Two of these carry a small capacitance signal out of a sealed vacuum room, so 6,000 a year are wanted. Each passes through an alumina insulator to a circuit board.

Heights are from the insulator's inner face, positive outward:
- Insulator: 1.3 mm bore, 4.4 mm outside diameter, 5.5 mm high. The joint to it must be vacuum-tight for life and survive a 250 °C bake.
- In the joining furnace the outer side is up, and the part must stay at its height without a fixture.
- Inside, a coil spring with a 1.3 mm bore bears on a contact track at −3.34 mm. The part must guide the spring and join it electrically, but never touch the track.
- Outside, the board lies from 13.4 to 15.0 mm, with a 1.5 mm hole. The part is soldered there.
- In service it runs at 100 °C.

Kovar expands nearly as alumina does, so the brazed joint isn't torn as it cools from the furnace. The shank is 1.2 mm, which leaves 0.05 mm a side in the insulator for braze metal.

A head 2.2 mm across and 0.5 mm thick rests on the insulator's outer face. It holds the pin at its height in the furnace. The tail below the insulator is 2 mm long: it guides the spring and stops 1.34 mm short of the track. The other end stands 1 mm out of the board for the solder joint. That makes 18 mm in all.

At 6,000 a year I head the pins from wire. Turning them from 2.2 mm bar would cut most of the metal away. The head needs only about 1.7 mm of wire, 1.4 times its diameter, so the wire won't buckle in the die. Tumbling takes off burrs, and 3 µm of nickel helps braze and solder to wet.

The model, in CadQuery:

```python
"""Feedthrough pin.

z points outward from the pin's inner tip, so the insulator's inner face, the brief's zero, is at z = 2.
"""

import cadquery as cq

INSULATOR_H = 5.5
PIN_D, PIN_HEAD, PIN_HEAD_H, PIN_L, PIN_TAIL = 1.2, 2.2, 0.5, 18, 2

seat = PIN_TAIL + INSULATOR_H
# the head rests on the insulator for the braze; the tail below it guides the contact spring
result = (
    cq.Workplane("XY")
    .circle(PIN_D / 2)
    .extrude(PIN_L)
    .union(cq.Workplane("XY", origin=(0, 0, seat)).circle(PIN_HEAD / 2).extrude(PIN_HEAD_H))
)
```
